A technician pulls this part forward with a thumb to free a server that is locked out on its slides. It lies on the floor of a steel channel and draws a flat link with it.

- Datum: the rear of two guide posts; x forward, z up from the floor. The second post is at x = 46. Both are 3.6 mm in diameter, with 7 mm heads whose undersides are at z = 3.1.
- Travel 4.5 mm, with a stop at each end.
- The floor is 1.2 mm thick, with two slots 18 × 3 mm centred at x = 16, y = ±3.5. The server lies against its far side.
- The link's hook lies on the floor at x = 24: 4.8 mm wide, 1.21 thick, reaching in to y = 2 from the +y side.
- A coil spring, 2.8 mm outside and 2.0 inside, 15 mm long as fitted, returns it from the forward post.
- Room: y = −5.3 to 8.9, z up to 3.8.
- Pull about 13 N. It must be told at a glance from a second release.
- 120,000 a year.

Thumb pad, guides, stops, spring seat and link pocket all fit in one acetal moulding, which slides on steel without grease and can be coloured. It is blue.

The plate lies 1.3 to 2.95 mm above the floor, so the 1.21 mm link passes beneath it and the post heads, 3.1 mm up, hold it down. Slots 3.8 mm wide run on the 3.6 mm posts. The thumb pad rises to the full 3.8 mm and has a dish 11.5 mm long, whose end wall takes the pull.

Two lugs, 13.5 × 2.7 mm, reach 1.05 mm into the floor's slots. They are 4.5 mm shorter than the slots, which sets the travel at both ends, and they stay short of the server.

The spring sits on a 1.3 mm square peg, 9 mm long. At full travel the peg still stops 1.5 mm short of the post. The link's hook drops into a pocket 4.9 mm wide, open below.

The part in OpenSCAD (millimetres):

```openscad
// Lock-out slider. z = 0 is the floor, and the rear guide post stands at x = 478.

$fn = 96;
eps = 0.01;

MEMBER_T = 1.2;
INNER_SLOT_X = 494;
INNER_SLOT_Y = 3.5;
INNER_SLOT = [18, 3];
ROOF = 5; // top of the room, measured from the underside of the channel's floor
FIN_Y = 5.4;
LANE = FIN_Y - 0.5; // a steel fin passes at y = -5.4, and the body keeps 0.5 clear of it
PAWL_T = 3;
TRAVEL = 4.5;
LOCKOUT_POSTS = [478, 524];
LOCKOUT_X = 484;
DISH_L = 11.5;
PLATE_Z = [1.3, 2.95];
SLIDER_EDGE = 8.8;
LUG_H = 1.05;
BODY_END = 12;
LINK_HOOK_X = 502;
LINK_HOOK_W = 4.8;
LINK_HOOK_Y = 2;
RETURN_L = 15;
POST_D = 3.6;
POST_SLOT = 3.8;
POST_L = PAWL_T + 0.1;
POST_HEAD = [7, 0.6];
SIDES = [-1, 1];

// A slot centred on the origin, with its overall length along x.
module slot2d(length, d) {
    hull()
        for (s = SIDES)
            translate([s * (length - d) / 2, 0])
                circle(d = d);
}

// A rectangle from the origin, with the two corners at its +x end rounded.
module plate_outline(length, width, r) {
    hull() {
        square([length - r, width]);
        for (y = [r, width - r])
            translate([length - r, y])
                circle(r);
    }
}

// A thumb pad on the channel's floor, with a fork under a post's head and a peg for the return spring.
module slider(rear, post, side, tail = 0) {
    seat = post - POST_D / 2 - RETURN_L;
    fork = post + POST_HEAD[0] / 2;

    difference() {
        union() {
            // body
            translate([rear, -LANE, 0])
                cube([post - BODY_END - rear, LANE + side, PLATE_Z[1]]);
            // pad
            translate([rear, -LANE, 0])
                cube([DISH_L + 4, LANE + side, ROOF - MEMBER_T]);
            // plate
            translate([rear - tail, -LANE, PLATE_Z[0]])
                linear_extrude(PLATE_Z[1] - PLATE_Z[0])
                    plate_outline(fork - rear + tail, LANE + SLIDER_EDGE, 1);
        }
        // dish
        translate([rear + 2, side - 1.2 - 2 * SLIDER_EDGE, PLATE_Z[0] + 0.2])
            linear_extrude(ROOF)
                offset(r = 1) offset(delta = -1)
                    square([DISH_L, 2 * SLIDER_EDGE]);
        // slot
        translate([seat, -POST_SLOT / 2, -eps])
            cube([fork - seat + eps, POST_SLOT, ROOF + eps]);
    }
    // peg
    translate([seat - eps, -1.3 / 2, POST_L / 2 - 1.3 / 2])
        cube([RETURN_L - TRAVEL - 1.5 + eps, 1.3, 1.3]);
}

rear = LOCKOUT_POSTS[0];
front = LOCKOUT_POSTS[1];

module post_slot() {
    translate([rear + POST_SLOT / 2 + 0.3 - 20 / 2, 0, 0])
        linear_extrude(ROOF)
            slot2d(20, POST_SLOT);
}

module hook_slot() {
    translate([LINK_HOOK_X - (LINK_HOOK_W + 0.1) / 2, LINK_HOOK_Y - 0.1, PLATE_Z[0]])
        mirror([0, 0, 1])
            cube([LINK_HOOK_W + 0.1, LANE, PLATE_Z[0] + eps]);
}

module lugs() {
    for (s = SIDES)
        translate([INNER_SLOT_X - TRAVEL / 2, s * INNER_SLOT_Y, -LUG_H])
            linear_extrude(LUG_H + eps)
                slot2d(INNER_SLOT[0] - TRAVEL, INNER_SLOT[1] - 0.3);
}

union() {
    difference() {
        slider(LOCKOUT_X, front, LANE, LOCKOUT_X - rear + POST_HEAD[0] / 2 + TRAVEL);
        post_slot();
        hook_slot();
    }
    lugs();
}
```
